Beside the hood of a ride-on transplanter the driver stands on a deck panel to reach spare seedlings. Take x to the rear from the first outrigger and y outward from the machine's middle. Three steel outriggers, 40 mm wide with level tops, lie at x = 0, 280 and 575 mm, end at y = 644 and have M6 threads at y = 350 and 540. The tread must be 50 mm above them, flush with the next step, which begins at x = 630. Posts of 28 mm stand at x = 0 and 280, y = 670; the frame rail ends at y = 310. A brake pedal bolts on top with M6 screws from below at (475, 438) and (525, 412) and is pushed forward 130 mm above the tread; a lead passes at (510, 437) and a pull cable at (540, 425), both 5 mm thick. One foot may bring 1,000 N. Wet boots, sun; 2,000 a year.

What limits a plastic deck is the 295 mm between outriggers. I mould it in UV-stabilised PP with 30% glass fibre as a pan, 50 mm high with a 3.5 mm skin, and run five lengthwise beams under it, as deep as the rim, so they stand directly on the steel. If two share a boot, each takes 1,000 × 295 / 4 / 2 = 37 N m, about 25 MPa. Plain PP yields near 30 MPa when cool, but near 20 MPa at 50 °C in the sun, so its beams would be overstressed by a quarter, and it turns brittle outdoors. The glass-filled PP still bears over 40 MPa at that heat, for 0.4 kg more. Three cross beams spread the load, and two of them carry the corner beyond y = 630 with the rim; the deck must be load-tested.

Six pockets lead the M6 bolts down to pads on the outriggers, so the bolts clamp plastic on steel and their heads lie below the tread. Round 6.6 mm holes alone would leave only 0.6 mm of play over the 575 mm between the first and last bolts. When the sun warms it by 30 °C, plain PP outgrows the steel by 575 × 0.0001 × 30 = 1.7 mm, and glass-filled PP by some 0.5 mm; the welded frame adds its own error. So only the two middle holes are round, and the four over the first and last outriggers are slots, 6.6 × 9 mm, along x. There a bolt can stand 1.4 mm off centre either way before its head meets the pocket: 0.3 mm for the heat and 1.1 mm for the frame. The outer edge keeps 4 mm from the posts, then widens to y = 790 behind them, and 5 mm stay free before the next step.

The pedal's four holes are 6.6 mm and moulded in. A bare skin would be too weak for the brake: 1,000 N at 130 mm tips the pedal's base over its front edge, 61 mm ahead of the rear screw, and pulls that screw with 1,000 × 130 / 61 = 2,100 N. Round its 14 mm head that is 14 MPa of shear, and warm plain PP shears near 12. Glass-filled PP bears the shear, but not the bending: if some 40 mm of skin carries half the pull over the 12 mm to the nearest beam, it takes 1,050 × 12 / 2 = 6,300 N mm, or 77 MPa. So 3 mm steel plates lie on both sides of the skin: 95 × 70 mm above, from x = 455 on, bearing on the beams, and 105 × 44 mm below, between them, its rear end 1 mm from the cross beam. The pedal then stands 3 mm higher, and the same sum gives 110 MPa in the steel, under half of what mild steel bears. The two beams beneath take 1,000 × 133 × 184 / 295 / 2 = 41 N m each, or 28 MPa, where the base's front edge presses, 184 mm behind the second outrigger. The plates are drilled to match the skin's holes, and M6 × 16 screws reach 6.5 mm into the pedal's base. I ask the brake's designer for 3 mm more cable. Raised beads, 1 mm high, give wet boots some grip. Everything drafts one way, for a simple two-part mould. The steel plates are pieces of their own, so the model below leaves them out.

CAD program (CadQuery, mm):

```python
"""Right front deck. x = 0 is the rear axle, so the first outrigger lies at x = -1850; z = 0 is the outriggers' top."""

import math
import cadquery as cq

CLEAR = {4: 4.5, 5: 5.5, 6: 6.6, 8: 9, 10: 11, 12: 13.5, 16: 17.5}  # ISO 273 medium
DRAFT = 2

BRAKE_LEVER = 40
RACK_X = (-1850, -1570)
RACK_Y = 670
RACK_D = 28
STEP_X = (-1085, -800)
DECK_X, DECK_IN = (*RACK_X, -1275), 322
DECK_SCREWS = (350, 540)
DECK_SLIDE = 9 - CLEAR[6]  # slots 9 long over the first and last outriggers, for heat and the frame's error
DECK_HIGH = 50
DECK_WALL = 3.5
DECK_EDGE = 12
STEP_MID = sum(STEP_X) / 2
STEP_HALF = 277
PEDAL_AT = (-1350, 425)
PEDAL_SCREWS = [(-25, 13), (25, -13)]
PEDAL_LEAD = (10, 12)


def outline(points):
    """A closed wire through corners (x, y, radius)."""
    wire = cq.Workplane("XY")
    for k, (x, y, r) in enumerate(points):
        a, b, c = (cq.Vector(q[0], q[1]) for q in (points[k - 1], (x, y), points[(k + 1) % len(points)]))
        u, v = (a - b).normalized(), (c - b).normalized()
        half = u.getAngle(v) / 2
        start, end = b + u * (r / math.tan(half)), b + v * (r / math.tan(half))
        middle = b + (u + v).normalized() * (r / math.sin(half) - r)
        wire = wire.lineTo(start.x, start.y) if k else wire.moveTo(start.x, start.y)
        wire = wire.threePointArc((middle.x, middle.y), (end.x, end.y))
    return wire.close()


def cones(points, r1, r2, z, high):
    """Upright cones that stand on z at the points (x, y)."""
    cone = cq.Solid.makeCone(r1, r2, high, cq.Vector(0, 0, z))
    return cq.Workplane("XY").pushPoints(points).eachpoint(lambda loc: cone.moved(loc))


edge, rear = RACK_Y - RACK_D / 2 - 4, STEP_MID - STEP_HALF - 5
points = [(-1915, DECK_IN, 12), (rear, DECK_IN, 12), (rear, 790, 25), (-1535, edge, 60), (-1800, edge, 90), (-1915, 570, 50)]


def pan(inset):
    """The deck's drafted block, its sides and top set in by inset."""
    wire = outline(points)
    if inset:
        wire = wire.offset2D(-inset)
    return wire.extrude(DECK_HIGH - inset, taper=DRAFT).edges(">Z").fillet(DECK_EDGE - inset)


# beads on the skin
x0, x1 = -1810, -1400
beads = (
    cq.Workplane("XY", origin=(0, 0, DECK_HIGH - 0.3))
    .pushPoints([((x0 + x1) / 2, y) for y in (385, 425, 465, 505, 575, 615)])
    .slot2D(x1 - x0 + 5, 5)
    .extrude(1.3, taper=25)
)

# Its five lengthwise beams stand on the outriggers; the three cross beams lie between them.
beam_top = DECK_HIGH - DECK_WALL + 0.5
beam_wide = 0.8 * DECK_WALL
lengthwise = (
    cq.Workplane("XY", origin=(0, 0, beam_top))
    .pushPoints([((-1920 + rear + 5) / 2, y) for y in (400, 450, 500, 580, 630)])
    .slot2D(rear + 5 + 1920 + beam_wide, beam_wide)
    .extrude(-beam_top, taper=0.6)
)
crosswise = (
    cq.Workplane("XY", origin=(0, 0, beam_top))
    .pushPoints([(x, (DECK_IN - 5 + 795) / 2) for x in (-1710, -1430, -1315)])
    .slot2D(795 - (DECK_IN - 5) + beam_wide, beam_wide, 90)
    .extrude(-beam_top, taper=0.6)
)
beams = lengthwise.union(crosswise).intersect(pan(DECK_WALL / 2))

# pockets for M6 bolts, from the skin down to pads on z = 0
wells = [(x, y) for x in DECK_X for y in DECK_SCREWS]
well_d = 17
flare = DECK_HIGH * math.tan(math.radians(DRAFT))
outsides = cones(wells, well_d / 2 + DECK_WALL, well_d / 2 + DECK_WALL + flare, 0, DECK_HIGH - DECK_WALL / 2)
insides = cones(wells, well_d / 2, well_d / 2 + flare + 0.7, DECK_WALL, DECK_HIGH - DECK_WALL + 20)

hole_r = CLEAR[6] / 2
round_holes = cones([(DECK_X[1], y) for y in DECK_SCREWS], hole_r, hole_r + 0.15, 0, DECK_WALL + 1)
slots = (
    cq.Workplane("XY", origin=(0, 0, DECK_WALL + 1))
    .pushPoints([(x, y) for x in (DECK_X[0], DECK_X[2]) for y in DECK_SCREWS])
    .slot2D(DECK_SLIDE + CLEAR[6] + 0.3, CLEAR[6] + 0.3)
    .extrude(-(DECK_WALL + 1), taper=DRAFT)
)

# The brake pedal's screws grip the skin between two 3 mm steel plates.
pedal_holes = cones(
    [(PEDAL_AT[0] + x, PEDAL_AT[1] + y) for x, y in [*PEDAL_SCREWS, PEDAL_LEAD, (BRAKE_LEVER, 0)]],
    hole_r,
    hole_r + 0.15,
    DECK_HIGH - DECK_WALL - 0.5,
    DECK_WALL + 1.5,
)

result = (
    pan(0)
    .union(beads)
    .cut(pan(DECK_WALL))
    .union(beams)
    .union(outsides)
    .cut(insides)
    .cut(round_holes)
    .cut(slots)
    .cut(pedal_holes)
)
```
